We need the piece that holds an upright hobby servo at the end of a walking robot's body arm. Take the servo's output axis as datum, x toward the body.

The case, 40.5 × 20 mm and centred at x = 10, hangs through your piece by its ears. Ear holes are at x = -14 and 34, y = ±5. At the outer end a lead grommet stands out 3 mm, 4 mm wide, and the lead has to fold up as the servo drops in. Four M3 posts support your piece from below: at x = 46 and 64 on the centre line, and right under the two outer ear holes. Cover posts screw in from above at x = 46 and 64.

A leg bracket swings ±60° round the axis, away from the body, with its inner face at 23.5 mm radius. The leg tilts the servo lengthwise with up to 0.98 N·m. Dry indoor use; 600 a year.

The servo's ears rest on top and the posts stand below, all level, so a flat plate does the job: 5052-H32, 1.9 mm, laser-cut, tumbled and anodised.

It is 28 mm wide and runs from a round tip of 20 mm radius, 3.5 mm inside the bracket's sweep, to x = 71, which leaves 7 mm beyond the last post. The opening is 41 × 20.5 mm, 0.25 mm clear all round. Its notch reaches x = -17 for the folded lead.

The tilt reaches the ears as a couple, 0.98 N·m / 48 mm = 20 N. The outer pair sits directly over posts. The inner pair at x = 34 bends the plate between the posts, most critically at the end of the opening, where two strips of 3.75 mm remain: about 180 N·mm / 4.5 mm³ = 40 MPa, against a yield near 193 MPa.

CAD program (build123d, mm):

```python
"""Servo plate."""

from build123d import *

SERVO_L, SERVO_W, SERVO_MID = 40.5, 20, 10
EAR_PITCH_X, EAR_PITCH_Y = 48, 10  # standard servo mounting pattern
EAR_NEAR, EAR_FAR = SERVO_MID - EAR_PITCH_X / 2, SERVO_MID + EAR_PITCH_X / 2
EAR_YS = (-EAR_PITCH_Y / 2, EAR_PITCH_Y / 2)
SERVO_NEAR = SERVO_MID - SERVO_L / 2
GROMMET_L = 3
GROMMET_W = 4
LEAD_ROOM = 3.75  # beyond the grommet, for the lead to fold up as the servo goes through the plates
M3_CLOSE = 3.2
HIP_Y = 130
POST_YS = (66, 84)
PLATE_T = 1.9
ARM_W = 28
ARM_TIP_R = 20
SERVO_PLATE_ROOT = 59
SERVO_PLAY = 0.25
POST_XS = [HIP_Y - y for y in POST_YS]  # in the frame of a swing servo


def arm_outline(root):
    """An arm of the body, from its round tip to x = HIP_Y - root, in the frame of its swing servo.
    HIP_Y and root are measured from the middle of the body."""
    with BuildSketch() as arm:
        Circle(ARM_TIP_R)
        Rectangle(2 * HIP_Y, ARM_W, mode=Mode.INTERSECT)
        Rectangle(HIP_Y - root, ARM_W, align=(Align.MIN, Align.CENTER))
    return arm.sketch


def servo_opening():
    """Opening for a standard servo with its grommet and lead, and the holes of the four posts."""
    with BuildSketch() as opening:
        with Locations((SERVO_MID, 0)):
            RectangleRounded(SERVO_L + 2 * SERVO_PLAY, SERVO_W + 2 * SERVO_PLAY, 1)
        with Locations((SERVO_NEAR, 0)):
            RectangleRounded(2 * (GROMMET_L + LEAD_ROOM), GROMMET_W + 2 * SERVO_PLAY, 1)
        with Locations(*[(EAR_NEAR, y) for y in EAR_YS], *[(x, 0) for x in POST_XS]):
            Circle(M3_CLOSE / 2)
    return opening.sketch


with BuildPart() as plate:
    with BuildSketch() as plan:
        add(arm_outline(SERVO_PLATE_ROOT))
        fillet([v for v in plan.vertices() if abs(v.Y) > 1], 3)
        add(servo_opening(), mode=Mode.SUBTRACT)
        with Locations(*[(EAR_FAR, y) for y in EAR_YS]):
            Circle(M3_CLOSE / 2, mode=Mode.SUBTRACT)
    extrude(amount=PLATE_T)

result = plate.part
```
